Above the left rear caster of a mobile robot, three light electrical units need a carrier; 200 a year. It rests on three M5 posts at (0, 0), (61, 100) and (90, 0) mm, x to the tail and y outboard. On it go a voltage converter centred at (34, 26) with M4 holes 100 x 22 apart, a relay at (80, 70) with M4 holes 34 apart along y, and a circuit board at (12, 100) on M3 posts 66 x 74 apart. A battery stands at y = -30, and an upright post, 12 mm thick, at (107, 50). From the front a brake chopper's case reaches to x = -25, with its top 1 mm under the tray; its nearer power stud, 12 mm thick, rises past the tray's edge at (-40, 97). Round the outer tail corner runs the robot's shell, with an inside radius of 140 mm about (-13, 47). The units weigh under 1 kg together, and the converter gets warm.

Under 1 kg on three posts needs little strength, so the threads decide the thickness. In 5 mm aluminium the M4 and M3 screws hold without nuts, which nobody could reach once the tray is down. The metal also spreads the converter's warmth.

It is a flat laser-cut sheet, 130 mm long and 164 wide. It keeps 14 mm off the battery and ends just short of the upright post. At the front it ends 4 mm short of the chopper's stud. The outer tail corner is cut off at a slant, as no unit lies there and a square corner, even rounded like the front ones, would run 8 mm into the shell. The three posts' screws are countersunk, so their heads lie flush beside the units and leave no edge under the wires. All other holes are tapped through from one side in a jig.

The part in OpenSCAD (millimetres):

```openscad
// Power tray. The brief's (0, 0) lies at (284, -132) here, and outboard is -y; the underside is z = 0.

$fn = 96;
eps = 0.01;

SIDES = [-1, 1];  // left, right
CLEAR = 5.5;
SUNK_HEAD = 11.2;
TRAY_SHAPE = [[254, 116, 8], [384, 116, 8], [384, 225, 20], [338, 280, 20], [254, 280, 8]];
TRAY_POSTS = [[284, 132], [345, 232], [374, 132]];
SHEET_T = 5;
CONVERTER_AT = [318, -158];
CONVERTER_HOLES = [100, 22];
BOARD_AT = [296, -232];
BOARD_HOLES = [66, 74];
PRECHARGE_AT = [364, -202];
PRECHARGE_HOLES = 34;
ARC_STEPS = 24;

function grid(size, centre = [0, 0]) =
    [for (i = SIDES, j = SIDES) centre + [i * size[0] / 2, j * size[1] / 2]];

PRECHARGE_SCREWS = [for (s = SIDES) PRECHARGE_AT + [0, s * PRECHARGE_HOLES / 2]];

function xy(corner) = [corner[0], corner[1]];
function unit(v) = v / norm(v);

// An outline from corners [u, v, radius].
module rounded(corners) {
    n = len(corners);
    polygon([
        for (k = [0 : n - 1])
            let (
                here = xy(corners[k]),
                radius = corners[k][2],
                back = unit(xy(corners[(k + n - 1) % n]) - here),
                ahead = unit(xy(corners[(k + 1) % n]) - here),
                half = acos(back * ahead) / 2,
                inward = unit(back + ahead),
                centre = here + inward * radius / sin(half),
                crown = atan2(-inward[1], -inward[0]),
                turn = sign(ahead[0] * back[1] - ahead[1] * back[0])
            )
            for (i = [0 : ARC_STEPS])
                let (a = crown + turn * (90 - half) * (2 * i / ARC_STEPS - 1))
                centre + radius * [cos(a), sin(a)]
    ]);
}

// Through holes in the sheet.
module drill(diameter, points) {
    for (p = points)
        translate([p[0], p[1], -eps])
            cylinder(h = SHEET_T + 2 * eps, d = diameter);
}

// A through hole with a 90 degree countersink in the top face.
module countersunk_hole() {
    sink = (SUNK_HEAD - CLEAR) / 2;
    translate([0, 0, -eps])
        cylinder(h = SHEET_T + 2 * eps, d = CLEAR);
    translate([0, 0, SHEET_T - sink])
        cylinder(h = sink + eps, d1 = CLEAR, d2 = SUNK_HEAD + 2 * eps);
}

module tray() {
    difference() {
        linear_extrude(height = SHEET_T)
            mirror([0, 1])
                rounded(TRAY_SHAPE);
        drill(4, concat(grid(CONVERTER_HOLES, CONVERTER_AT), PRECHARGE_SCREWS));
        drill(3, grid(BOARD_HOLES, BOARD_AT));
        for (p = TRAY_POSTS)
            translate([p[0], -p[1], 0])
                countersunk_hole();
    }
}

tray();
```
